Holds a status lamp in the front panel of a power supply.

- Panel: 0.8 mm steel with a 5.2 mm hole. A 0.1 mm label with the same hole covers its front.
- Lamp: 3 mm LED, 5.2 mm long overall, with a rear collar 3.8 mm across and 1 mm thick. Its dome should show about 2 mm in front of the panel.
- The holder goes in from the front, before the lamp. The lamp then goes in from behind and is glued.
- No tools or fasteners; once the lamp is in, the holder must not pull out.
- Neighbours behind the panel begin 4.8 mm from the hole's axis, those in front over 5.5 mm.
- Indoors, flame class V-0, 50,000 a year.

Because the lamp goes in last, it can do the locking. The holder is a sleeve 5.1 mm across with a 5.8 mm flange in front and two barbed arms cut into its sides. The arms are 1.4 mm wide and 4 mm long, rooted at the rear. On the way through the hole they bend into the empty bore, then spring out behind the sheet, where their barbs stand 0.35 mm proud.

The bore is 3.1 mm in front and 3.9 mm behind, with the step 2.2 mm behind the panel's face. The lamp's collar stops there, which puts the dome 2 mm out. The collar also fills the bore beside the arms to within 0.05 mm, so they can no longer bend inward.

Nylon PA6 V0 is tough enough for arms this thin. The mould parts along the axis, so its halves form arms and barbs, and a stepped pin makes the bore.

The model, in CadQuery:

```python
"""LED holder. Axis along z, the panel's face at z = 0."""

import cadquery as cq

T = 0.8  # sheet
PLAY = 0.1  # between the sheet's back and the barbs
LED_BORE = 3.1
LED_HOLE = 5.2
LED_SEAT = 2.2
HOLDER_D, HOLDER_L, HOLDER_BORE, ARM_W, ARM_L, ARM_GAP, BARB = 5.8, 6, 3.9, 1.4, 4, 0.8, 0.35  # the flange in front, the length behind the panel's face, the rear bore, then the arms
LABEL_T = 0.1

r, tip = LED_HOLE / 2 - 0.05, -T - PLAY
holder = (
    cq.Workplane("XZ")
    .moveTo(LED_BORE / 2, 1)
    .lineTo(HOLDER_D / 2 - 0.3, 1)
    .tangentArcPoint((HOLDER_D / 2, 1 - 0.3), relative=False)
    .lineTo(HOLDER_D / 2, LABEL_T)
    .lineTo(r, LABEL_T)
    .lineTo(r, -HOLDER_L)
    .lineTo(HOLDER_BORE / 2, -HOLDER_L)
    .lineTo(HOLDER_BORE / 2, -LED_SEAT)
    .lineTo(LED_BORE / 2, -LED_SEAT)
    .close()
    .revolve(360, (0, 0, 0), (0, 1, 0))
)

# two barbed arms, rooted at the rear; they give until the lamp is in
root, arm, slot = tip - ARM_L, ARM_W / 2, ARM_W / 2 + ARM_GAP
slots = (
    cq.Workplane("YZ")
    .polyline([(arm, root), (slot, root), (slot, tip + ARM_GAP), (-slot, tip + ARM_GAP),
               (-slot, root), (-arm, root), (-arm, tip), (arm, tip)])
    .close()
    .extrude(HOLDER_D / 2, both=True)
)
holder = holder.cut(slots)
for s in (1, -1):
    barb = (
        cq.Workplane("XZ")
        .polyline([(s * (r - 0.3), tip), (s * (r + BARB), tip), (s * (r - 0.3), tip - ARM_L / 2)])
        .close()
        .extrude(ARM_W / 2, both=True)
    )
    holder = holder.union(barb)

result = holder
```
